When a robot arm loses power, a pin rises beside each motor shaft and must catch something that turns with it. This is the part it catches.

- Motor shaft: 30 mm, up to 3,030 rpm.
- On each side a friction washer, 42 mm outside and keyed to the shaft, presses on the part with 220 N. The part slips between them at about 2 N m once caught.
- Pin head: 14 mm across, its axis 47 mm from the shaft's. It rises to 2.3 mm above the part's lower face.
- From any position the shaft may turn no more than a sixth of a turn before it is caught.
- A fixed bracket stands 44 mm from the shaft's axis.
- Twelve fixed hexagon standoffs, 5.5 mm across flats, stand round the part and pass through its plane, eight with their axes 46.5 mm from the shaft's and four at 47.4 mm.
- The pin may strike at full speed, so the part's own energy has to be small.
- Dry, inside a closed housing. 9,000 are needed a year.

A catch within a sixth of a turn means six spokes. They reach 42.6 mm from the axis, which overlaps the pin's head by 2.6 mm and clears the bracket by 1.4 mm. The inner eight standoffs are nearer: their corners come to 46.5 − 3.2 = 43.3 mm from the axis, which leaves 0.7 mm, and the star's play on the shaft takes only 0.1 mm of that.

The blow comes from the star's own inertia, as the shaft behind it slips on. So I keep it to 1.5 mm of steel, with a hub about as large as the washers. At about 9.4 × 10⁻⁶ kg m² it brings ½ × 9.4 × 10⁻⁶ × 317² = 0.47 J. The spokes taper from 6.8 mm at the root to 2.6 mm at the tip, so they are light where they move fastest and bend along their length when struck. Their roots have a radius of 2.25 mm.

C45 can be blanked soft in one stroke of a compound die, which suits 9,000 a year, and is then hardened and blackened. The bore is 30.2 mm, free on the shaft. I estimate a blow near 800 N, which brings the spoke's root close to the steel's limit; that needs a test.

CAD program (FreeCAD, mm):

```python
"""Large brake star. Light, with spokes that spring when the pin catches one at speed."""

import math
import FreeCAD as App
import Part
from FreeCAD import Vector

SPOKES = 6


class Module:
    """Sizes of a joint module, (large, small). z runs from the output face to the cap, and the branch points along +y."""

    def __init__(m, column):
        pick = lambda *sizes: sizes[column]
        # Motor shaft, bearings and lip seal
        m.SHAFT_R = pick(15, 8.5)
        # Brake stack and encoders
        m.STAR_R, m.STAR_ROOT_R, m.STAR_T = pick((42.6, 21, 1.5), (26.1, 12, 1.2))
        m.SPOKE_ROOT, m.SPOKE_TIP = pick((6.8, 2.6), (4.2, 1.9))


LARGE = Module(0)


def polar(radius, angle):
    return radius * math.cos(math.radians(angle)), radius * math.sin(math.radians(angle))


def star_corners(m):
    """x, y and corner radius round the brake star."""
    step = 360 / SPOKES
    root, tip = (math.degrees(math.asin(width / 2 / r)) for width, r in ((m.SPOKE_ROOT, m.STAR_ROOT_R), (m.SPOKE_TIP, m.STAR_R)))
    flank = ((m.STAR_ROOT_R, root, 1.5 * m.STAR_T), (m.STAR_R, tip, m.STAR_T / 2))
    spoke = [(m.STAR_ROOT_R + 0.5, 0, m.STAR_ROOT_R / 2), *((r, step / 2 - a, corner) for r, a, corner in flank), *((r, step / 2 + a, corner) for r, a, corner in flank[::-1])]
    return [(*polar(r, k * step + a), corner) for k in range(SPOKES) for r, a, corner in spoke]


def rounded_polygon(corners):
    """Closed wire through corners of x, y and radius."""
    points = [Vector(x, y, 0) for x, y, radius in corners]
    arcs = []
    for i, (x, y, radius) in enumerate(corners):
        point = points[i]
        back = (points[i - 1] - point).normalize()
        ahead = (points[(i + 1) % len(points)] - point).normalize()
        half = back.getAngle(ahead) / 2
        trim = radius / math.tan(half)
        middle = (back + ahead).normalize() * (radius / math.sin(half) - radius)
        arcs.append((point + back * trim, point + middle, point + ahead * trim))
    edges = []
    for i, (start, middle, end) in enumerate(arcs):
        edges.append(Part.Arc(start, middle, end).toShape())
        edges.append(Part.LineSegment(end, arcs[(i + 1) % len(arcs)][0]).toShape())
    return Part.Wire(edges)


m = LARGE

flat = Part.Face(rounded_polygon(star_corners(m)))
star = flat.extrude(Vector(0, 0, m.STAR_T))
star = star.cut(Part.makeCylinder(m.SHAFT_R + 0.1, m.STAR_T + 2, Vector(0, 0, -1)))

result = star
Part.show(result)
```
